Each end cap of an air cylinder is held to its barrel by four of these, and the machine's M8 bracket bolts must screw into the same four places. Eight per cylinder makes 160,000 a year.

Datum is the joint between cap and barrel, outward positive:
- the barrel has M8 threads from 0 to 21 mm deep
- the cap has an 8.5 mm clearance hole up to a seat at 5 mm, then a 12.5 mm hole that widens slightly to the cap's face at 31 mm
- nothing may stand above that face
- the bracket bolt enters from the face and needs full thread to at least 16 mm below it.

Tighten to 15 Nm, a clamp of about 9.4 kN. Air pressure and landings add up to 1.7 kN per screw. Indoor use, some damp.

One screw has to clamp the cap and offer a female M8 on the same axis. So the head is a long post, 12 mm by 25.5 mm, that ends 0.5 mm below the cap's face. At 160,000 a year it is cold headed from 23MnB4, thread rolled, drilled and tapped, hardened to class 8.8 and zinc plated.

The 22 mm shank puts 17 mm of thread into the barrel's aluminium. At 9.4 kN its 36.6 mm² stress area carries 257 MPa, well under the yield of class 8.8.

The drive is a hexagon socket, 8.1 mm across flats and 4 mm deep. An M8 bolt passes through it to the thread below, which runs to 20 mm from the head's top. The hollow stops 3.5 mm above the head's underside, 1.5 mm at its point. Shear round the edge of that floor is 9,400 / (π × 6.8 × 3.5) = 126 MPa.

The model, in CadQuery:

```python
"""Cap screw: z = 0 at the head's underside, 5 mm outward of the joint between cap and barrel; +z outward."""

from math import cos, radians, tan
import cadquery as cq

BOLT_D = 8
BOLT_CORE = 6.8
EDGE = 0.3  # broken edges
HEAD_D, HEAD_L, SOCKET_AF, SOCKET_L = 12, 25.5, 8.1, 4  # socket for an 8 mm key
SHANK_L, BLANK_D, RUN_OUT = 22, 7.19, 2
MOUNT_TAP, MOUNT_DEPTH = 20, 22  # ISO 15552: full thread to 16 or more under the cap's face


def slope(length, angle):
    return length * tan(radians(angle))


def section(*corners):
    """Half section of a round piece, from (diameter, z) corners."""
    return cq.Workplane("XZ").polyline([(d / 2, z) for d, z in corners]).close()


SCREW_HEAD = [(BLANK_D, -EDGE), (BLANK_D + 2 * EDGE, 0), (HEAD_D, 0), (HEAD_D, HEAD_L - EDGE), (HEAD_D - 2 * EDGE, HEAD_L)]


def screw_hollow(depth):
    return [(BOLT_CORE, HEAD_L), (BOLT_CORE, HEAD_L - depth), (0, HEAD_L - depth - slope(BOLT_CORE / 2, 31))]


screw = section(
    (0, -SHANK_L), (BLANK_D, -SHANK_L), *SCREW_HEAD, *screw_hollow(MOUNT_DEPTH)
).revolve(360, (0, 0, 0), (0, 1, 0))

thread = cq.Workplane("XY", origin=(0, 0, -SHANK_L)).circle(BOLT_D / 2).extrude(SHANK_L - RUN_OUT)

head_face = cq.Workplane("XY", origin=(0, 0, HEAD_L))
socket = head_face.polygon(6, SOCKET_AF / cos(radians(30))).extrude(-SOCKET_L)
tap = cq.Workplane("XY", origin=(0, 0, HEAD_L)).circle(BOLT_D / 2).extrude(-MOUNT_TAP)

result = screw.union(thread).cut(socket).cut(tap)
```
